Two of these carry the lid of a benchtop centrifuge and hold the springs that brake it, so 6,000 are needed a year. Outward from the face of an M4 brass insert, 8 mm deep in the housing, each passes a 6 mm bore 6 mm long, a nylon washer 1.6 mm thick, a 3.8 mm space for the lid's ear with its 6.1 mm hole, and a pair of disc springs, 12.5 mm across with 6.2 mm holes, which press with 135 N when the pair is held at 1.1 mm. The lid turns by 105 degrees 25,000 times, a pull at its corner loads the pin sideways with 15 N, and the fitter has only hand tools; surfaces are wiped with 70% ethanol.

The lid's braking depends on how far the disc springs are squeezed, and that should not be left to the fitter's feel. The pin is therefore a shoulder screw. Its shoulder is 6 + 1.6 + 3.8 + 1.1 = 12.5 mm long and stops on the insert, which sets the springs at 1.1 mm every time.

The shoulder is 5.9 mm across and turns freely in the ear. Tightened on the insert's face, it takes the 15 N sideways; the housing's bore leaves it only 0.1 mm of play and backs it up. An M4 stud 8 mm long fills the insert. The relief behind it is 3 mm across and lets the shoulder seat; the springs load it with 135 / 7.1 = 19 MPa. The turning lid drags on the head through the springs and could unscrew the pin in time, so the fitter wets the stud with a weak cyanoacrylate thread lock. The housing is of ABS, which bears this but can crack under the usual anaerobic kind.

The head is as wide as the springs, 12.5 mm, and 2 mm thick, with a slot for a screwdriver. Stainless 303 turns easily and doesn't rust when wiped. Each pin is turned from bar.

CAD program (FreeCAD, mm):

```python
"""Hinge pin. The head's underside is at z = 0 and z runs inward to the stud; the insert's face is at z = 12.5."""

import FreeCAD as App
import Part
from FreeCAD import Vector

PIN_D = 5.9
PIN_GRIP = 12.5
PIN_HEAD_D = 12.5
PIN_HEAD_T = 2
PIN_SLOT = (1.5, 1)
STUD_L = 8  # M4 stud with its relief


def turned(*points):
    """A solid of revolution about z through (r, z)."""
    section = [Vector(r, 0, z) for r, z in points]
    face = Part.Face(Part.makePolygon(section + section[:1]))
    return face.revolve(Vector(0, 0, 0), Vector(0, 0, 1), 360)


def stud_end(z, shoulder):
    """Shoulder, thread relief and M4 stud, as rows for turned()."""
    return (shoulder, z), (1.5, z), (1.5, z + 1.5), (2, z + 1.5), (2, z + STUD_L - 0.5), (1.5, z + STUD_L), (0, z + STUD_L)


pin = turned((0, -PIN_HEAD_T), (PIN_HEAD_D / 2, -PIN_HEAD_T), (PIN_HEAD_D / 2, 0), (PIN_D / 2, 0), *stud_end(PIN_GRIP, PIN_D / 2))
slot_l = PIN_HEAD_D + 1
slot_w, slot_depth = PIN_SLOT
slot = Part.makeBox(slot_l, slot_w, slot_depth, Vector(-slot_l / 2, -slot_w / 2, -PIN_HEAD_T))

result = pin.cut(slot)
Part.show(result)
```
